The thumb of a prosthetic hand swings on a flat printed base, and the back of that base needs a cover that continues the hand's rounded back. It carries no load.

Datum: the base's back face; x along the thumb's hinge pin, y away from it toward the thumb. Seen from outside the back, y lies a quarter turn clockwise from x. The base's outline runs through (0.3, 9), (6.5, 23), (10.2, 23.9) and (33.5, 8.75). On the pin's side a raised heel ends at y 6.5, flush with the cover's outside. The hand's back is a sphere of 280 mm radius, whose crown stands 8.5 mm above the datum at (22.4, −31.1). The base has pilot holes for two 2.2 mm tapping screws, at (6.4, 10.5) and (11.4, 16.1); their heads are 4.2 mm across and 1.8 mm high and should lie about flush. Make 40 a year.

Only looks and two screws matter here. The sphere leaves between about 2.8 and 5.9 mm over the base, too little to be worth hollowing, so I keep the piece full and let a sparse infill save the weight. It is ABS, printed on its flat side in 0.1 mm layers, because coarse steps would show on such a shallow dome.

The edge starts at y 6.65, 0.15 mm clear of the heel, and otherwise follows the base. Upright corners are rounded by 1.2 mm.

Each screw has a 2.5 mm hole and a 4.8 mm counterbore that stops 2.4 mm above the base. At the thinner of the two places the dome is 4.3 mm high, so the recess is 1.9 mm deep at its middle and the 1.8 mm head lies about flush with the sloping dome. At the other the dome is 4.9 mm high and the head lies about 0.7 mm deep; a seat 3.1 mm above the base would bring that one flush too.

CAD program (build123d, mm):

```python
"""Thumb cover, drawn in the hand's frame: the datum's origin lies at (23, 33, -8), its x is turned 5 degrees toward y, and the cover's outside faces -z."""

from typing import NamedTuple
from build123d import *

GAP = 0.3  # between printed faces that move
SLIP = 0.15  # a side, between printed faces that locate
SMALL_CLEAR = 2.5


class Digit(NamedTuple):
    knuckle: tuple  # middle of the first pin
    fan: float  # from X toward the thumb
    twist: float  # about its own length; it keeps the outer fingers apart as the palm cups
    lengths: tuple  # pin to pin, the last to the tip
    width: float
    height: float
    tongue: float  # width of its tongues
    backs: tuple  # the opening cord runs this far behind each pin
    arms: tuple  # the closing cord's holes in front of them; the joint with the largest arm over back closes first
    pin: int  # length of its pins
    cap: float  # length of the tip cap
    curl: float = 0  # the end joint as drawn
    cant: float = 0  # the tip leans sideways


DIGITS = {
    "Thumb": Digit((50.5, 58), 62, 32, (34, 33), 20, 18, 8, (4.6, 6.4), (6, 3.8), 18, 20, curl=18, cant=-12),
    "Index": Digit((91, 39), 8, 0, (39, 25, 24), 16, 14, 6.6, (4.6,) * 3, (4.2, 3.5, 2.8), 14, 12),
    "Middle": Digit((96, 13), 4.5, 0, (44, 26, 27), 17, 15, 7, (5.1,) * 3, (4.7, 3.9, 3), 14, 15),
    "Ring": Digit((96, -13), 9.5, 17, (36, 21, 22), 16, 14, 6.6, (4, 4.6, 4.6), (4.2, 3.5, 2.8), 14, 12),
    "Little": Digit((91, -31), -7, 36, (32, 20, 24), 14, 13.6, 6, (3.8, 4.4, 4.4), (4, 3.4, 2.8), 12, 13, cant=18),
}
PALM_T = 16
STOP_HEEL = 6.5
THUMB_ROOT = Pos(23, 33) * Rot(0, 0, 5)  # x along the thumb's pin
THUMB_LUGS = ((0.3, 5.5), (25, 33.5))
THUMB_BASE, THUMB_FACE = [(0.3, 9), (6.5, 23)], 17  # its corners toward the wrist, from the pin; its face beside the thumb
BACK_R, BACK_TOP = 280, (48, 4, 8.5)  # dome of the back covers: radius; place and height of its crown
COVER_SEAT, COVER_BORE, COVER_CORNER, COVER_WALL = 2.4, 4.8, 1.2, 2
COVER_SCREWS = {"Palm": [(12.5, -11.5), (17, 19.5), (72, 41.3)], "Ring": [(61, -12), (73, -16.5)], "Little": [(43, -31), (62, -33.2)], "Thumb": [(28.5, 44), (33, 50)]}
BELOW = (Align.CENTER, Align.CENTER, Align.MAX)


def at(frame, x=0, y=0, z=0):
    """A point of a frame, in the frame that this lies in."""
    return (frame * Pos(x, y, z)).position


def way(frame, x, y, z):
    return at(frame, x, y, z) - frame.position


def flat(frame, x, y):
    point = at(frame, x, y)
    return point.X, point.Y


def outline(points):
    """A sketch inside these corners, whichever way round they run."""
    area = sum(a[0] * b[1] - a[1] * b[0] for a, b in zip(points, [*points[1:], points[0]]))
    with BuildSketch() as sketch:
        Polygon(*(points if area > 0 else points[::-1]), align=None)
    return sketch.sketch


def shoulder(digit):
    """From a pin to the faces that stand on each side of its joint."""
    return digit.height / 2 + 0.1 + GAP


def thumb_outline(edge):
    """The thumb base, up to that far from its pin. Its long side is square to the thumb."""
    thumb, start, end = DIGITS["Thumb"], THUMB_LUGS[0][0], THUMB_LUGS[1][1]
    face = THUMB_ROOT.inverse() * Pos(*thumb.knuckle) * Rot(0, 0, thumb.fan) * Pos(-shoulder(thumb), 0, 0)
    foot = (end - face.position.X) / way(face, 0, 1, 0).X
    return [flat(THUMB_ROOT, *corner) for corner in [(start, edge), *THUMB_BASE, flat(face, 0, THUMB_FACE), flat(face, 0, foot), (end, edge)]]


def under_dome(points, inset=0, sunk=0):
    """All between the palm's back and the dome, inside these corners."""
    x, y, crown = BACK_TOP
    with BuildPart() as part:
        with BuildSketch(Plane.XY.offset(sunk - PALM_T / 2)) as plan:
            add(outline(points))
            fillet(plan.vertices(), COVER_CORNER)
        extrude(amount=-sunk - crown - 1)
        with Locations(Pos(x, y, BACK_R - PALM_T / 2 - crown) * Rot(0, 90, 0) * Rot(0, 0, 180)):
            Sphere(BACK_R - inset, mode=Mode.INTERSECT)
    return part.part


name = "Thumb"
points = thumb_outline(STOP_HEEL + SLIP)
hollow = None

crown = BACK_TOP[2]
with BuildPart() as cover:
    add(under_dome(points))
    if hollow:
        add(under_dome(hollow, COVER_WALL), mode=Mode.SUBTRACT)
    with Locations(*[Pos(*place, -PALM_T / 2 - COVER_SEAT) for place in COVER_SCREWS[name]]):
        Cylinder(COVER_BORE / 2, crown, align=BELOW, mode=Mode.SUBTRACT)
        Cylinder(SMALL_CLEAR / 2, 2 * crown, mode=Mode.SUBTRACT)

result = cover.part
```
